A truck's motor controller and its two battery sockets need a carrier that also ties the gear cover to the battery box. From a point midway between the gear cover's two post tops, x runs rearward, y to the right and z up. The posts are at y = ±12.5 mm. The battery box offers screw bosses at x = 100, y = -38 and 21, z = -16 mm, and a plain rest at x = 73, y = -36, z = 0. The controller is 70 x 65 mm, weighs 288 g, and has screw ears at ±(27, -37) mm from its centre. The sockets are 10 x 20 mm with screw holes 30 mm apart; they hang behind the box, beyond x = 111 mm, and are plugged from below. A landing loads the controller with 21 N. Needed: 10,000 a year, for use in dust and damp.

One moulding in PA6 with 30% glass does all three jobs. The deck under the controller is a 12 mm deep tray, open underneath, with 2.5 mm walls. That is stiff enough to brace the cover to the box.

Two ribbed arms reach forward to the posts. At the rear, two hollow legs step down 16 mm to the box. They are open at the top, so their screws go in from above, and the cavity cores them without slides. The deck's left side also sits on the plain rest, near one of the controller's ears.

The sockets' holder is a 23 mm tall block behind the legs, with two openings of 10.8 x 20.8 mm at 13 mm pitch. This leaves walls of about 2.2 mm. Its height supports the sockets along their length when a plug is pushed up from below, ribs stiffen it, and two gussets tie it to the 3 mm plate that joins the left leg to the deck. The inner gusset also meets the deck's wall; the outer one ends about 2 mm short of the deck's rounded corner. Bosses beside the openings take the sockets' screws.

CAD program (CadQuery, mm):

```python
"""Controller tray. Braces the gear cover to the battery box, and carries the controller and the batteries' sockets.

Drawn in the truck's coordinates: the point midway between the post tops is at (211, 0, 136).
"""

from math import atan2, degrees, radians, tan
import cadquery as cq

SIDES = (-1, 1)  # left, right
Z = cq.Vector(0, 0, 1)
WALL, DRAFT = 2.5, 0.6  # mouldings
SLOPE = tan(radians(DRAFT))
BALL_HALF = 6
UPPER_FRONT = cq.Vector(311, 76, 130)
LINK_BOSS = 4
TRAY_Z = 136
TRAY_TOP = 148
TRAY_LUG = 4
TRAY_POSTS = [(211, s * 12.5) for s in SIDES]
TRAY_LEGS = [(311, -38), (311, 21)]
ESC_AT = cq.Vector(267, 0, TRAY_TOP)
ESC_EARS = [cq.Vector(s * 27, s * -37, 0) for s in SIDES]
PLUG = (10, 20, 39)
PLUG_X = (330.5, 343.5)
PLUG_Y = -37
PLUG_SEAT = 159
PLUG_EAR = 15


def rod(a, b, d, d_end):
    way = cq.Vector(b) - cq.Vector(a)
    return cq.Solid.makeCone(d / 2, d_end / 2, way.Length, cq.Vector(a), way)


def boss(foot, way, d, length):
    """Drafted round boss, d across at its tip."""
    return rod(foot, cq.Vector(foot) + way * length, d + 2 * SLOPE * length, d)


def pilot(mouth, way, screw, depth, draft=DRAFT, enters=None):
    """Cored hole for a thread-forming screw; it has its true size halfway along what the screw enters."""
    slope = tan(radians(draft))
    across = 0.8 * screw + slope * (enters or depth)
    return rod(mouth, cq.Vector(mouth) + way * depth, across, across - 2 * slope * depth)


def block(x0, x1, y0, y1, z0, z1, r=0.5):
    """Drafted block, largest at z0."""
    e = SLOPE * abs(z1 - z0)
    large = cq.Sketch().rect(x1 - x0, y1 - y0).vertices().fillet(r)
    small = cq.Sketch().rect(x1 - x0 - 2 * e, y1 - y0 - 2 * e).vertices().fillet(r)
    return (
        cq.Workplane("XY", origin=((x0 + x1) / 2, (y0 + y1) / 2, z0))
        .placeSketch(large, small.moved(cq.Location((0, 0, z1 - z0))))
        .loft(ruled=True)
    )


def lever(a, b, width, z0, z1, draft=0):
    """Flat bar with round ends between two points of the plan."""
    way = cq.Vector(*b) - cq.Vector(*a)
    return (
        cq.Workplane("XY", origin=((a[0] + b[0]) / 2, (a[1] + b[1]) / 2, z0))
        .slot2D(way.Length + width, width, degrees(atan2(way.y, way.x)))
        .extrude(z1 - z0, taper=draft)
    )


BRIDGE_TOP = UPPER_FRONT.z - BALL_HALF - LINK_BOSS


def tray_leg(x, y, w):
    long = 11 if y < 0 else 6.5
    return block(x - 6.5 + w, x + 6.5 - w, y - long + w, y + long - w, TRAY_Z + TRAY_LUG * (w > 0), BRIDGE_TOP + w, 6 - w)


def tray_deck(w):
    top = TRAY_TOP - w
    return block(ESC_AT.x - 31 + w, ESC_AT.x + 35 - w, w - 30, 30 - w, TRAY_Z, top, 4 - w).union(
        block(282 + w, 304 - w, w - 48, -20, TRAY_Z, top, 9 - w)
    )


left, right = [y for _, y in TRAY_LEGS]
front, rear = PLUG_X[0] - 7.5, PLUG_X[1] + 7.5
ears = [ESC_AT + p for p in ESC_EARS]
lugs = [(x, PLUG_Y + s * PLUG_EAR) for x in PLUG_X for s in SIDES]

tray = tray_deck(0)
for x, y in TRAY_POSTS:
    tray = tray.union(boss((x, y, TRAY_Z), Z, 10, TRAY_LUG))
    tray = tray.union(block(x, 240, y - 4, y + 4, TRAY_Z, TRAY_Z + WALL))
    for b in SIDES:
        tray = tray.union(block(x + 4, 240, y + b * 3.2 - 1, y + b * 3.2 + 1, TRAY_Z, TRAY_TOP - 3))

tray = tray.union(lever(*TRAY_POSTS, 3, TRAY_Z, TRAY_Z + TRAY_LUG - 0.5, DRAFT))
tray = tray.union(block(298, front + 1, left - 12, right + 8, TRAY_Z, TRAY_Z + 3, 5))
for p in TRAY_LEGS:
    tray = tray.union(tray_leg(*p, 0))

tray = tray.union(block(front, rear, PLUG_Y - 12.7, PLUG_Y + 12.7, TRAY_Z, PLUG_SEAT, 3))
for p in lugs:
    tray = tray.union(boss((*p, TRAY_Z), Z, 7.5, PLUG_SEAT - TRAY_Z))
for y in (-8, -4, 0, 4, 8):  # ribs
    tray = tray.union(block(front - 2.5, rear + 2.5, PLUG_Y + y - 0.9, PLUG_Y + y + 0.9, TRAY_Z, PLUG_SEAT - 1))

for y in (left - 10, left + 10.5):
    gusset = (
        cq.Workplane("XZ")
        .polyline([(303, TRAY_Z), (front + 1, TRAY_Z), (front + 1, PLUG_SEAT - 4), (303, TRAY_TOP - 3)])
        .close()
        .extrude(60)
        .intersect(block(290, rear, y - 1.2, y + 1.2, TRAY_Z, PLUG_SEAT))
    )
    tray = tray.union(gusset)

tray = tray.cut(tray_deck(WALL))
for p in TRAY_LEGS:
    tray = tray.cut(tray_leg(*p, WALL))

tray = (
    tray.union(boss((ears[0].x, ears[0].y, TRAY_Z), Z, 8, TRAY_TOP - TRAY_Z))
    .union(block(ears[0].x - 1.2, ears[0].x + 1.2, 28, ears[0].y, TRAY_Z, TRAY_TOP - 1))
    .union(boss(ears[1] - Z, -Z, 7, TRAY_TOP - TRAY_Z - 1))
)

for x in PLUG_X:
    tray = tray.cut(
        block(
            x - PLUG[0] / 2 - 0.4, x + PLUG[0] / 2 + 0.4,
            PLUG_Y - PLUG[1] / 2 - 0.4, PLUG_Y + PLUG[1] / 2 + 0.4,
            PLUG_SEAT, TRAY_Z, 2,
        )
    )
for p in ears:
    tray = tray.cut(pilot(p, -Z, 3, 10, enters=8))
for p in lugs:
    for z, way in ((PLUG_SEAT, -Z), (TRAY_Z, Z)):
        tray = tray.cut(pilot((*p, z), way, 3, 10.5))
for p in TRAY_POSTS + TRAY_LEGS:
    tray = tray.cut(rod((*p, TRAY_Z + TRAY_LUG), (*p, BRIDGE_TOP), 3.5, 3.2))

result = tray
```
